- Fixes a handle leg to the wall of a cooking pot and seals the hole, which lies below the water line.
- Wall: aluminium 3003, softened, 3 mm thick, 120 mm inside radius. Leg: stainless, 3 mm thick, 15 mm wide, cupped to the wall; it ends 11 mm below the rivet's axis. Both have 6.2 mm holes.
- The rivet's axis is 35 mm below the pot's rim. A lid skirt hangs 20 mm into the mouth and turns freely, so nothing inside may reach that high.
- Worst load on each rivet: 165 N of pull and 50 N of shear.
- Boiling water inside, 200 °C in the oven, dishwasher.
- Four to a pot, 400,000 a year. The outside is open to a setting tool.

Sealing decides this part more than strength does. A solid rivet in aluminium 3003, the wall's own alloy, is soft enough to swell and fill the 6.2 mm hole when it is squeezed. It is cold headed with a 6 mm shank, pushed through from inside and upset on the steel leg.

Set, the shank has 30 mm² of section, so 165 N of pull is 5.5 MPa and 50 N of shear is under 2 MPa.

The inside head is 12 mm across and 2.5 mm high, a low dome that wipes clean. Its top edge is 29 mm below the rim, 9 mm clear of the skirt. The outside head is a taller dome, 10.5 mm across and 5.5 mm high, which leaves over 2 mm of leg showing at each side. Both heads bed on the curves of wall and leg. Being bare aluminium, they will dull in the dishwasher.

The part in CadQuery (millimetres):

```python
"""Pot rivet, as set. The origin is on its axis at the wall's inside face, 35 mm below the rim; +z points out of the pot."""

import math

import cadquery as cq

BORE = 240  # the 24 cm cookware size
WALL = 3  # carries the handles although baking the pot's coating leaves it soft
POT_R = BORE / 2 + WALL
CORE_T = 3
LEG_FACE_R = POT_R + CORE_T  # the legs are cupped, and lie on the wall over their whole width
POT_RIVET_HOLE = 6.2
POT_HEAD = (12, 2.5, 0.8)  # inside the pot
POT_UPSET = (10.5, 5.5, 2.5)


def rivet_head(d, height, side):
    half_angle = math.atan2(height - side, d / 2)
    dome_r = d / 2 / math.sin(2 * half_angle)
    dome_mid = (
        dome_r * math.sin(half_angle),
        height - dome_r * (1 - math.cos(half_angle)),
    )
    return (
        cq.Workplane("XZ")
        .moveTo(0, height)
        .threePointArc(dome_mid, (d / 2, side))
        .lineTo(d / 2, 0)
        .lineTo(0, 0)
        .close()
        .revolve(360, (0, 0), (0, 1))
    )


d, height, side = POT_UPSET
pot_head = rivet_head(*POT_HEAD).rotate((0, 0, 0), (1, 0, 0), 180)
upset = rivet_head(d, CORE_T + height, CORE_T + side).translate((0, 0, WALL))

# setting beds the heads on the round wall and the cupped leg
wall_and_leg = (
    cq.Workplane("XZ", origin=(0, 0, -BORE / 2))
    .circle(LEG_FACE_R)
    .circle(BORE / 2)
    .extrude(d, both=True)
)
shank = (
    cq.Workplane("XY", origin=(0, 0, -POT_HEAD[2]))
    .circle(POT_RIVET_HOLE / 2)
    .extrude(POT_HEAD[2] + WALL + CORE_T + side)
)

result = pot_head.union(upset).cut(wall_and_leg).union(shank)
```
